Base of a robot that clings to window glass by suction. Datum: robot's centre on the glass, X lengthwise, Z away from the glass, mm. It hangs with +X up and gets wet. Items marked * repeat half a turn about Z.

- Drive*: axis (75, 0), 17 neck down to Z 19, lugs at Z 37 over (76.4, 50.6), (56, -19), (101.4, 4.7); 1.7 N m.
- Wheel felt*: radii 33.5 to 40, top Z 18.
- Motor leads*: rubber seal 6.3 wide, squeezed into a notch 5.6 wide in the chamber wall at (18.5, 48), from Z 28.4 up.
- Chamber lid: underside Z 35; chamber radius 33 round each axis, motor bay* X 20 to 98, Y to 54.8; fixings* (0, 39.7), (96, -33.7), (104.9, 35.5); 3 mm pin holes* (36, -38.7); 2,900 Pa suction. Its foot at X -129.6 pushes outward with 340 N.
- Shell: joint Z 39, ends radius 70.5 about X ±74, waist 125; fixings (±106.4, ±52.3), ±(36, -51.5), seats Z 45.
- Tank: base Z 24, 11 filler (133, 0), fixings (122.9, ±20.3); level window in the +X wall, 64 wide from Z 28.5 up.
- Spray disc*: 16 across, (0, 46.5).
- Battery: 52 x 17 x 29, (-70.5, 48).
- 60,000 a year.

So many seats in one piece, at this volume, call for a moulding. PC-ABS is tough enough for the tether's pull and stays flat enough to seal.

The tub has a 2 mm floor and 2.3 mm sides with 3° draft. Each 65 mm air throat keeps a four-armed spider, whose 17.2 mm hole centres the drive's neck. Three bosses hold the drive; at the shorter lever of 26.8 mm, 1.7 N m is about 21 N a screw. A tapered skirt ends at Z 17.7 and squeezes the felt by 0.3 mm.

The chamber wall stops at Z 33.6, which leaves 1.4 mm under the lid for a foam gasket. Behind the lid's foot stands a ribbed abutment, 0.2 mm clear, so that a fall loads the chassis and spares the lid's screws. As the lid is drawn, it doesn't spare them yet: 2.9 mm holes leave the 2.6 mm screws only 0.15 mm a side, so they touch before the abutment does. The lid's designer is asked to open those six holes to 3.3 mm, which gives 0.35 mm a side, before the lid is made. The lid's two pins, 0.13 mm clear, still touch first, but they are slender and bend the last 0.07 mm at under 2 N each.

Shell screws enter from below through hollow towers. Nine slots at the -X end, the low one, let water out. The spray cups are moulded into the underside, each with its feed spigot above.

The part in FreeCAD (millimetres):

```python
"""Chassis."""

import math
import FreeCAD as App
import Part
from FreeCAD import Vector

PAD_X = 75
WALL, SIDE_WALL, RIB, DRAFT, FINE_DRAFT = 2, 2.3, 1.4, 1, 0.6
CORNER, RIB_ROOT = 0.8, 0.5  # radii of the inside corners between walls, and at the roots of thin ribs
LOBE_X, LOBE_R, WAIST = 74, 70.5, 62.5
BASE_Z = 22
SEAM_Z = 39
FLOOR_Z = BASE_Z + WALL
TUB_DRAFT = 3
TUB_ROUND = 2.5
LIP_T = 1
LIP_H = 2
TOWER_Z = 45
LEVEL_W = 64
LEVEL_Z = 28.5
DRAIN, DRAIN_R, DRAINS, DRAIN_STEP = (6, 2.4), 63, 9, 7.3
SMALL, MEDIUM, LARGE = (2.2, 6.5, 4.2, 1.8), (2.6, 8, 4.9, 2.15), (2.9, 9.5, 5.5, 2.4)
PILOT = {SMALL: 1.75, MEDIUM: 2.05, LARGE: 2.3}
CLEAR = {SMALL: 2.5, MEDIUM: 2.9, LARGE: 3.3}
BOSS = {SMALL: 4.8, MEDIUM: 5.4, LARGE: 6.2}
SPUR_M = 0.8
PINION_N = 12
GEAR_N = 48
WORM_M = 1
WORM_N = 25
WORM_PD = 8
HELIX = math.degrees(math.asin(WORM_M / WORM_PD))
WORM_LEAD = math.pi * WORM_M / math.cos(math.radians(HELIX))
WORM_WHEEL_PD = WORM_N * WORM_LEAD / math.pi
CLUSTER_ANGLE, CLUSTER_R = 75, SPUR_M * (PINION_N + GEAR_N) / 2
CLUSTER = (CLUSTER_R * math.cos(math.radians(CLUSTER_ANGLE)), CLUSTER_R * math.sin(math.radians(CLUSTER_ANGLE)))
WORM_Y, WORM_Z = CLUSTER[1] + (WORM_WHEEL_PD + WORM_PD) / 2, 39
MOTOR_D = 27.7
MOTOR_L = 38
WORM_OUT = 16.5
MOTOR_X = CLUSTER[0] - WORM_OUT
CASE_BOSS = 17
THROAT_D, CHAMBER_R, BAY_X, BAY_Y, BAY_ROUNDS = 65, 33, (20, 98.2), 54.8, (3, 18, 3)
RIM_Z = 33.6
LID_Z = 35
LID_FLANGE = 3.5
PORT_Y = 48
PORT_W = 5.6
PORT_Z = 28.4
SKIRT_R = 36.3
SKIRT_TIP = 1
SKIRT_Z = 17.7
TANK_R = (38, 65.7)
TANK_SPLIT = 46
OUTLET_R = 52
OUTLET_Z = 40
SPIGOT_D = 3.4
SPIGOT_L = 6
SPIGOT_BORE = 1.6
FILLER_R = 58
FILLER_D = 11
FILLER_Z = 21
STRAP_ANGLE = -17
STRAP_HOLE = 3
STRAP_GRIP = 1.3
TANK_SCREW_R = 52
TANK_SCREW_ANGLE = 23
NOZZLE_Y = 46.5
NOZZLE_SCREW = 17
CUP_D = 19.4
CUP_Z = 18.5
FEED_AT, BLEED_X, BLEED_D, NOZZLE_WIRE, PLUG_WAY = (-2.5, 50), 4.8, 1.5, (15.2, 37), (6.4, 5)
TUBE_Y = 59.1
PACK = (52, 17, 29)
PACK_AT = (-70.5, 48)
PACK_SWELL = 3
POCKET_H = 12
CLAMP_X = -126
ANCHOR_END = CLAMP_X - 3.6
ANCHOR_W = 28
ANCHOR_PLAY = 0.2  # less than the 0.35 a side that the lid's screws get once its 2.9 holes are opened to 3.3
ANCHOR_RIBS = (-12, -4, 4, 12)
ORIGIN, UP = Vector(0, 0, 0), Vector(0, 0, 1)


def polar(r, angle, centre=(0, 0)):
    return (centre[0] + r * math.cos(math.radians(angle)), centre[1] + r * math.sin(math.radians(angle)))


def both_ends(places):
    return [*places, *((-x, -y) for x, y in places)]


def four(x, y):
    return both_ends([(x, y), (x, -y)])


def on_drives(places):
    return both_ends([(PAD_X + x, y) for x, y in places])


DRIVE_SCREWS = [(1.4, WORM_Y + 10.8), polar(26.8, 225), polar(26.8, 10)]
LID_SCREWS = both_ends([(0, 39.7), polar(39.7, -58, (PAD_X, 0)), (104.9, 35.5)])
LID_WEBS = (-90, 122, 180, 90, 302, 0)  # from each lid screw to the chamber wall
LID_PINS = both_ends([(36, -38.7)])
LOBE_SCREWS, WAIST_SCREWS = four(*polar(61, 59, (PAD_X, 0))), both_ends([(36, -51.5)])
SHELL_SCREWS = LOBE_SCREWS + WAIST_SCREWS
FEEDS, BLEEDS = ([(x, side * y) for side in (1, -1)] for x, y in (FEED_AT, (BLEED_X, NOZZLE_Y)))
STRAP_AT = polar(FILLER_R, STRAP_ANGLE, (PAD_X, 0))
TANK_SCREWS = [polar(TANK_SCREW_R, side * TANK_SCREW_ANGLE, (PAD_X, 0)) for side in (1, -1)]


def placed(shape, places):
    """Copies of a shape at a list of (x, y)."""
    return [shape.translated(Vector(x, y, 0)) for x, y in places]


def twin(shape):
    """A shape, and the same shape turned half round about Z."""
    return [shape, shape.rotated(ORIGIN, UP, 180)]


def drafted(plan, root, tip, draft=DRAFT):
    """A plan raised from the height root to the height tip, leaning in by the draft.

    The plan is a function that gives the outline's edges, drawn in by a distance."""
    lean = abs(tip - root) * math.tan(math.radians(draft))
    low = [e.translated(Vector(0, 0, root)) for e in plan(0)]
    high = [e.translated(Vector(0, 0, tip)) for e in plan(lean)]
    faces = [Part.Face(Part.Wire(low)), Part.Face(Part.Wire(high))]
    for a, b in zip(low, high):
        a0, a1 = a.valueAt(a.FirstParameter), a.valueAt(a.LastParameter)
        b0, b1 = b.valueAt(b.FirstParameter), b.valueAt(b.LastParameter)
        if isinstance(a.Curve, Part.Circle):
            angle = math.degrees(a.LastParameter - a.FirstParameter)
            faces.append(Part.makeLine(a0, b0).revolve(a.Curve.Center, a.Curve.Axis, angle))
        else:
            faces.append(Part.Face(Part.makePolygon([a0, a1, b1, b0, a0])))
    solid = Part.makeSolid(Part.makeShell(faces))
    if solid.Volume < 0:
        solid.reverse()
    # the faces themselves must point outward, as fillets and chamfers ignore the solid's own orientation
    return Part.makeSolid(Part.makeShell(solid.Faces))


def turned(profile):
    """The solid that a list of (radius, z) gives about Z."""
    points = [Vector(r, 0, z) for r, z in profile]
    return Part.Face(Part.makePolygon(points + points[:1])).revolve(ORIGIN, UP, 360)


def peg(d, root, tip, draft=FINE_DRAFT):
    """A round boss or hole, d across at its root."""
    lean = abs(tip - root) * math.tan(math.radians(draft))
    return turned([(0, root), (d / 2, root), (d / 2 - lean, tip), (0, tip)])


def boss(screw, root, tip, r=0):
    """A screw boss with the screw's boss diameter at its tip, and a fillet r at its root."""
    d = BOSS[screw] + 2 * abs(tip - root) * math.tan(math.radians(FINE_DRAFT))
    return post(d, root, tip, r) if r else peg(d, root, tip)


def bore(d, mouth, floor, lead=0.3, draft=0):
    """A hole with a lead-in at its mouth."""
    way = math.copysign(1, floor - mouth)
    narrow = d / 2 - abs(floor - mouth) * math.tan(math.radians(draft))
    return turned([(0, mouth), (d / 2 + lead, mouth), (d / 2, mouth + way * lead), (narrow, floor), (0, floor)])


def pilot(screw, mouth, floor):
    return bore(PILOT[screw], mouth, floor, draft=FINE_DRAFT)


def collar(inner, outer, root, tip, draft=DRAFT):
    """A round wall, by its radii at the root."""
    lean = abs(tip - root) * math.tan(math.radians(draft))
    return turned([(inner, root), (outer, root), (outer - lean, tip), (inner + lean, tip)])


def line(start, end):
    return Part.makeLine(Vector(*start, 0), Vector(*end, 0))


def arc(centre, r, start, end):
    return Part.Arc(*(Vector(*polar(r, a, centre), 0) for a in (start, (start + end) / 2, end))).toShape()


def outline(corners):
    """The edges of a right-angled outline, by the (x, y, radius) of its corners."""
    points = [Vector(x, y, 0) for x, y, _ in corners]
    count, bends, edges = len(corners), [], []
    for i, point in enumerate(points):
        r = corners[i][2]
        back = (points[i - 1] - point).normalize()
        ahead = (points[(i + 1) % count] - point).normalize()
        bends.append((point + back * r, point + (back + ahead) * (r * (1 - math.sqrt(0.5))), point + ahead * r))
    for i, (start, middle, end) in enumerate(bends):
        if corners[i][2]:
            edges.append(Part.Arc(start, middle, end).toShape())
        edges.append(Part.makeLine(end, bends[(i + 1) % count][0]))
    return edges


def oblong(x0, x1, y0, y1, corner=0):
    def plan(lean):
        r = corner - lean if corner else 0
        return outline([(x0 + lean, y0 + lean, r), (x1 - lean, y0 + lean, r), (x1 - lean, y1 - lean, r), (x0 + lean, y1 - lean, r)])
    return plan


def twice(half):
    """Half an outline and the same half turned about Z."""
    return [*half, *(e.rotated(ORIGIN, UP, 180) for e in half)]


def level(shape, z):
    """The edges that lie flat at one height."""
    return [e for e in shape.Edges if all(abs(p.z - z) < 1e-4 for p in [v.Point for v in e.Vertexes] + [e.CenterOfMass])]


def footed(form, root, r=CORNER):
    """A wall, rib or boss with a fillet all round its foot, where it stands at the height root."""
    size = form.BoundBox
    back = root - WALL if size.Center.z > root else root
    slab = Part.makeBox(size.XLength + 4 * r, size.YLength + 4 * r, WALL, Vector(size.XMin - 2 * r, size.YMin - 2 * r, back))
    foot = form.fuse(slab)
    edges = [e for e in level(foot, root)
             if size.XMin - r < e.CenterOfMass.x < size.XMax + r and size.YMin - r < e.CenterOfMass.y < size.YMax + r]
    return foot.makeFillet(r, edges).cut(slab)


def rib(plan, root, tip, r=CORNER, draft=FINE_DRAFT):
    """A wall or rib that is filleted into the face it stands on."""
    return footed(drafted(plan, root, tip, draft), root, r)


def band(outer, inner, root, tip):
    """A wall between two plans, filleted into the face it stands on."""
    return footed(drafted(outer, root, tip, FINE_DRAFT).cut(drafted(inner, root, tip, -FINE_DRAFT)), root)


def post(d, root, tip, r=CORNER):
    """A round boss, d across at its root and filleted there."""
    return footed(peg(d, root, tip), root, r)


WAIST_R = (LOBE_X**2 + WAIST**2 - LOBE_R**2) / (2 * (LOBE_R - WAIST))
WAIST_TURN = math.degrees(math.atan2(LOBE_X, WAIST + WAIST_R))


def waisted(inset=0):
    def plan(lean):
        return twice([arc((LOBE_X, 0), LOBE_R - inset - lean, -90 - WAIST_TURN, 90 + WAIST_TURN),
                      arc((0, WAIST + WAIST_R), WAIST_R + inset + lean, WAIST_TURN - 90, -WAIST_TURN - 90)])
    return plan


def chamber(grow=0):
    """Plan of the vacuum chamber: both throats, the duct between them and a bay for each drive."""
    (x0, x1), (motor_round, worm_round, nook) = BAY_X, BAY_ROUNDS
    nook += LID_FLANGE - grow
    foot_x = x1 + grow + nook
    foot = (foot_x, math.sqrt((CHAMBER_R + grow + nook) ** 2 - (foot_x - PAD_X) ** 2))
    turn = math.degrees(math.atan2(foot[1], foot[0] - PAD_X))
    worm_corner, motor_corner = (x1 - worm_round, BAY_Y - worm_round), (x0 + motor_round, BAY_Y - motor_round)
    neck = (x0 - grow - nook / 2, CHAMBER_R + grow + nook / 2)

    def plan(lean):
        out = grow - lean
        r, y, left, right = CHAMBER_R + out, BAY_Y + out, x0 - out, x1 + out
        return twice([arc((PAD_X, 0), r, -90, turn), arc(foot, nook + lean, 180 + turn, 180),
                      line((right, foot[1]), (right, worm_corner[1])), arc(worm_corner, worm_round + out, 0, 90),
                      line((worm_corner[0], y), (motor_corner[0], y)), arc(motor_corner, motor_round + out, 90, 180),
                      line((left, motor_corner[1]), (left, neck[1])), arc(neck, nook / 2 + lean, 0, -90),
                      line((neck[0], r), (-PAD_X, r))])
    return plan


def tub(inset=0):
    form = drafted(waisted(inset * SIDE_WALL / WALL), SEAM_Z, BASE_Z + inset, TUB_DRAFT)
    return form.makeFillet(max(TUB_ROUND - inset, 0.8), level(form, BASE_Z + inset))


def level_notch(grow=0, top=TANK_SPLIT):
    """The gap in the chassis wall that shows the tank, carried on outward."""
    return drafted(oblong(PAD_X + OUTLET_R, PAD_X + 2 * TANK_R[1], -LEVEL_W / 2 - grow, LEVEL_W / 2 + grow), LEVEL_Z - grow, top, -TUB_DRAFT)


def spigot(root):
    """For a 2.5 x 4.5 silicone tube. It stands along its mould's pull, so it has no barb, and holds by the tube's stretch."""
    tip, r = root + SPIGOT_L, SPIGOT_D / 2
    return turned([(0, root), (r + 0.06, root), (r, tip - 0.6), (r - 0.1, tip), (0, tip)])


chassis = tub().cut(tub(WALL))
lip = drafted(waisted(SIDE_WALL - LIP_T), SEAM_Z, SEAM_Z + LIP_H, 0)  # with a lead-in for the shell
lip = lip.makeChamfer(0.5, level(lip, SEAM_Z + LIP_H))
lip = lip.cut(drafted(waisted(SIDE_WALL), SEAM_Z, SEAM_Z + LIP_H, 0))
chassis = chassis.fuse(lip).cut(level_notch())

# slots at the low end drain the housing and hold it at the room's pressure
end, r = (DRAIN[0] - DRAIN[1]) / 2, DRAIN[1] / 2
slot = Part.Wire([arc((end, 0), r, -90, 90), line((end, r), (-end, r)), arc((-end, 0), r, 90, 270), line((-end, -r), (end, -r))])
drain = Part.Face(slot).extrude(Vector(0, 0, WALL)).translated(Vector(DRAIN_R, 0, BASE_Z))
first = 180 - DRAIN_STEP * (DRAINS - 1) / 2
chassis = chassis.cut([drain.rotated(ORIGIN, UP, first + i * DRAIN_STEP).translated(Vector(-LOBE_X, 0, 0)) for i in range(DRAINS)])

# air throats, each with a spider that centres the gear case
base = Vector(0, 0, BASE_Z)
throat = Part.makeCylinder(THROAT_D / 2, WALL, base).cut(Part.makeCylinder(CASE_BOSS / 2 + 3.5, WALL, base))
throat = throat.rotated(ORIGIN, UP, 10)  # the seams fall within the first spoke
spoke = Part.makeBox(THROAT_D, 7, WALL, Vector(0, -3.5, BASE_Z))
throat = throat.cut([spoke.rotated(ORIGIN, UP, angle) for angle in (10, 135, 225, 300)])
holes = [s.makeFillet(1.5, [e for e in s.Edges if e.BoundBox.ZLength > WALL / 2]) for s in throat.Solids]
holes.append(Part.makeCylinder(CASE_BOSS / 2 + 0.1, WALL, base))
chassis = chassis.cut([h for hole in holes for h in twin(hole.translated(Vector(PAD_X, 0, 0)))])
skirt = footed(turned([(SKIRT_R - WALL / 2, BASE_Z), (SKIRT_R + WALL / 2, BASE_Z), (SKIRT_R + SKIRT_TIP / 2, SKIRT_Z), (SKIRT_R - SKIRT_TIP / 2, SKIRT_Z)]), BASE_Z)
chassis = chassis.fuse(twin(skirt.translated(Vector(PAD_X, 0, 0))))

# chamber wall, with a notch for each motor's leads and a saddle for its can
chassis = chassis.fuse(band(chamber(2.65), chamber(0.35), FLOOR_Z, RIM_Z))
saddle_x = PAD_X + MOTOR_X - MOTOR_L + 8
saddle = rib(oblong(saddle_x - RIB / 2, saddle_x + RIB / 2, WORM_Y - 10, WORM_Y + 10), FLOOR_Z, FLOOR_Z + 4.5, RIB_ROOT)
saddle = saddle.cut(Part.makeCylinder(MOTOR_D / 2 + 0.1, 4, Vector(saddle_x - 2, WORM_Y, WORM_Z), Vector(1, 0, 0)))
port = drafted(oblong(BAY_X[0] - 3, BAY_X[0], PORT_Y - PORT_W / 2, PORT_Y + PORT_W / 2), PORT_Z, RIM_Z + 1, -FINE_DRAFT)
chassis = chassis.fuse(twin(saddle)).cut(twin(port))

# bosses and towers
chassis = chassis.fuse(placed(boss(MEDIUM, FLOOR_Z, WORM_Z - WALL, RIB_ROOT), on_drives(DRIVE_SCREWS)))
chassis = chassis.cut(placed(pilot(MEDIUM, WORM_Z - WALL, FLOOR_Z + 0.5), on_drives(DRIVE_SCREWS)))
web = drafted(oblong(0, 5, -1.2, 1.2), FLOOR_Z, RIM_Z - 1, FINE_DRAFT)
chassis = chassis.fuse([web.rotated(ORIGIN, UP, turn).translated(Vector(*place, 0)) for place, turn in zip(LID_SCREWS, LID_WEBS)])
chassis = chassis.fuse(placed(boss(MEDIUM, FLOOR_Z, LID_Z, RIB_ROOT), LID_SCREWS))
chassis = chassis.cut(placed(pilot(MEDIUM, LID_Z, FLOOR_Z + 0.5), LID_SCREWS))
pin = turned([(0, FLOOR_Z), (1.5, FLOOR_Z), (1.35, LID_Z + 2.4), (0.9, LID_Z + 3), (0, LID_Z + 3)])
chassis = chassis.fuse(placed(pin, LID_PINS))
chassis = chassis.fuse(placed(post(LARGE[2] + 4, FLOOR_Z, TOWER_Z), SHELL_SCREWS))
chassis = chassis.cut(placed(peg(LARGE[2] + 1, BASE_Z, TOWER_Z - WALL), SHELL_SCREWS))
chassis = chassis.cut(placed(peg(CLEAR[LARGE], TOWER_Z - WALL, TOWER_Z, 0), SHELL_SCREWS))

# abutment that takes the tether's pull from the lid's anchor, so that the lid screws don't
face, wall = ANCHOR_END - ANCHOR_PLAY, -LOBE_X - LOBE_R


def grid(lean):
    """A bar across the ribs, with rounded corners between them."""
    half, corner = WALL / 2 - lean, CORNER + lean
    left, right = face - SIDE_WALL + lean, face + 0.3 - lean
    corners = []
    for y in ANCHOR_RIBS:
        end = -PAD_X - math.sqrt((CHAMBER_R + 1.5) ** 2 - y**2) - lean
        if y != ANCHOR_RIBS[0]:
            corners.append((right, y - half, corner))
        corners += [(end, y - half, 0), (end, y + half, 0)]
        if y != ANCHOR_RIBS[-1]:
            corners.append((right, y + half, corner))
    for y in reversed(ANCHOR_RIBS):
        if y != ANCHOR_RIBS[-1]:
            corners.append((left, y + half, corner))
        corners += [(wall + lean, y + half, 0), (wall + lean, y - half, 0)]
        if y != ANCHOR_RIBS[0]:
            corners.append((left, y - half, corner))
    return outline(corners)


abutment = rib(grid, FLOOR_Z, SEAM_Z - 1, draft=0.5)
for step, height in ((face, LID_Z), (CLAMP_X + 6, RIM_Z - 1)):
    abutment = abutment.cut(drafted(oblong(step, -PAD_X, -ANCHOR_W, ANCHOR_W), height, SEAM_Z, -0.5))
chassis = chassis.fuse(abutment.common(tub(WALL / 2)))

# pocket for the pack, with a lead-in, and room for a foam pad that lets the cells swell
(long, wide, _), (x, y), rim = PACK, PACK_AT, FLOOR_Z + POCKET_H
outside, inside = (oblong(x - long / 2 - 0.8 - grow, x + long / 2 + 0.8 + grow, y - wide / 2 - grow, y + wide / 2 + PACK_SWELL + grow, grow + 1.2) for grow in (1.7, 0))
chassis = chassis.fuse(band(outside, inside, FLOOR_Z, rim))
chassis = chassis.cut(drafted(inside, rim - 2.5, rim, -15))

# tank: filler hole, eye for the plug's strap, screw holes
chassis = chassis.cut(placed(bore(FILLER_D + 0.4, FLOOR_Z, BASE_Z), [(PAD_X + FILLER_R, 0)]))
chassis = chassis.fuse(placed(peg(STRAP_HOLE + 5, BASE_Z, FILLER_Z), [STRAP_AT]))
chassis = chassis.cut(placed(peg(STRAP_HOLE + 2.4, FLOOR_Z, FILLER_Z + STRAP_GRIP), [STRAP_AT]))
chassis = chassis.cut(placed(bore(STRAP_HOLE, FILLER_Z, FLOOR_Z), [STRAP_AT]))
chassis = chassis.cut(placed(peg(CLEAR[MEDIUM], BASE_Z, FLOOR_Z, 0), TANK_SCREWS))
guides = [(60, TUBE_Y + 3.8), (60, -TUBE_Y - 3.8), (60, 3.8 - TUBE_Y)]  # guides for the water tubes
chassis = chassis.fuse(placed(post(3.2, FLOOR_Z, OUTLET_Z + 3, RIB_ROOT), guides))

# a cup for each spray disc, fed low down through a spigot and bled at its highest point; the disc's plug passes the window beside it
window = drafted(oblong(CUP_D / 2 - 1, CUP_D / 2 + 2, -1.6, 1.6), CUP_Z, BASE_Z).rotated(ORIGIN, UP, NOZZLE_WIRE[1])
cup = collar(CUP_D / 2, CUP_D / 2 + RIB, BASE_Z, CUP_Z).cut(window)
chassis = chassis.fuse(twin(cup.translated(Vector(0, NOZZLE_Y, 0))))
nozzle_screws = four(NOZZLE_SCREW, NOZZLE_Y)
chassis = chassis.fuse(placed(boss(SMALL, BASE_Z, CUP_Z - 0.5), nozzle_screws))
chassis = chassis.fuse(placed(peg(BOSS[SMALL] - 1, FLOOR_Z, FLOOR_Z + 1), nozzle_screws))
chassis = chassis.cut(placed(pilot(SMALL, CUP_Z - 0.5, FLOOR_Z - 0.3), nozzle_screws))
plug_way = drafted(oblong(-PLUG_WAY[0] / 2, PLUG_WAY[0] / 2, -PLUG_WAY[1] / 2, PLUG_WAY[1] / 2, 0.6), BASE_Z, FLOOR_Z, 0)
chassis = chassis.cut(twin(plug_way.translated(Vector(*polar(*NOZZLE_WIRE, (0, NOZZLE_Y)), 0))))
chassis = chassis.fuse(placed(spigot(FLOOR_Z), FEEDS))
chassis = chassis.cut(placed(peg(SPIGOT_BORE + 0.1, BASE_Z, FLOOR_Z + SPIGOT_L), FEEDS))
chassis = chassis.cut(placed(peg(BLEED_D, BASE_Z, FLOOR_Z, 0), BLEEDS))

result = chassis.removeSplitter()
Part.show(result)
```
